A screwdriver hangs from a carrier plate that can rise 10 mm when the bit meets a screw. A compression spring pushes it down again. One rod a machine, 300 a year, has to guide that spring and limit the stroke at both ends.

The datum is the carrier plate's top edge, where the rod is fixed. The plate is 8 thick there.
- A fixed crosspiece lies above: at rest its underside is at 30 and its top at 42. It has a 4.3 hole in line with the rod.
- The spring stands between plate and crosspiece, with an inside diameter of 6.4.
- At rest the rod carries 25 N, the driver's weight and the spring's force.
- At full lift it may be driven against the crosspiece with about 80 N.
- It must be possible to tighten the rod without marking the surface that the spring slides on.

One turned rod does all three jobs by its steps. The lower part is 6 mm thick, which leaves the spring 0.2 all round, and it ends at height 20. When the plate has risen 10, that shoulder meets the crosspiece's underside at 30. The ring of contact is 28.3 − 14.5 = 13.8 mm², so 80 N makes about 6 MPa.

Above the shoulder a 4 mm stem passes through the 4.3 hole and ends at 49. It is threaded M4 from 40 up, so that a locknut can sit on the crosspiece as the lower stop.

The foot is an M4 thread 8 long, which leaves 2 mm of wall on each side in the plate. A 2 mm cross hole at height 10 takes a pin for tightening, so no pliers touch the rod. Stainless 303 turns cleanly and needs no coating that the spring would rub off.

CAD program (build123d, mm):

```python
"""Float rod."""

from functools import cache
from types import SimpleNamespace
from build123d import *

RIGHT = (1, 0, 0)
CUT = Mode.SUBTRACT
ON_FLOOR = (Align.CENTER, Align.CENTER, Align.MIN)
PITCH = {2: 0.4, 3: 0.5, 4: 0.7, 5: 0.8, 6: 1.0}
RELIEF = 1.3  # width of the groove behind a turned thread
FLOAT = 10
FLOAT_SPRING = SimpleNamespace(wire=1, outer=8.4, coils=12, free=35, fitted=30)  # 10 to 31 N; with the driver's weight, 25 to 46 N on the bit
SPRING_SEAT_T = 12


def facing(point, way, x=None):
    """A place whose z axis points along way."""
    return Plane(point, x_dir=x, z_dir=way).location


def rod(d, start, way, length, mode=Mode.ADD):
    """A cylinder from start along way."""
    with Locations(facing(start, way)):
        Cylinder(d / 2, length, align=ON_FLOOR, mode=mode)


def outline(points, mode=Mode.ADD):
    """A polygon through points, whichever way they run."""
    points = list(points)
    area = sum(a[0] * b[1] - b[0] * a[1] for a, b in zip(points, points[1:] + points[:1]))
    Polygon(*(points if area > 0 else points[::-1]), align=None, mode=mode)


def stud(d, length):
    """The half section of a threaded end below z = 0, from its tip to the relief at its shoulder."""
    root = d / 2 - 0.7 * PITCH[d]
    return [(0, -length), (d / 2 - 0.5, -length), (d / 2, 0.5 - length), (d / 2, -RELIEF), (root, -RELIEF), (root, 0)]


ROD_SHOULDER, ROD_TOP = FLOAT_SPRING.fitted - FLOAT, FLOAT_SPRING.fitted + SPRING_SEAT_T + 7
ROD_SECTION = [*stud(4, 8), (3, 0), (3, ROD_SHOULDER), (2, ROD_SHOULDER), (2, ROD_TOP - 0.5), (1.5, ROD_TOP), (0, ROD_TOP)]


@cache
def make_float_rod():
    """Guides the spring; its shoulder and its nut are the float's two stops."""
    with BuildPart() as guide:
        with BuildSketch(Plane.XZ):
            outline(ROD_SECTION)
        revolve(axis=Axis.Z)
        rod(2, (-5, 0, ROD_SHOULDER / 2), RIGHT, 10, CUT)  # for the pin that tightens it
    return guide.part


result = make_float_rod()
```
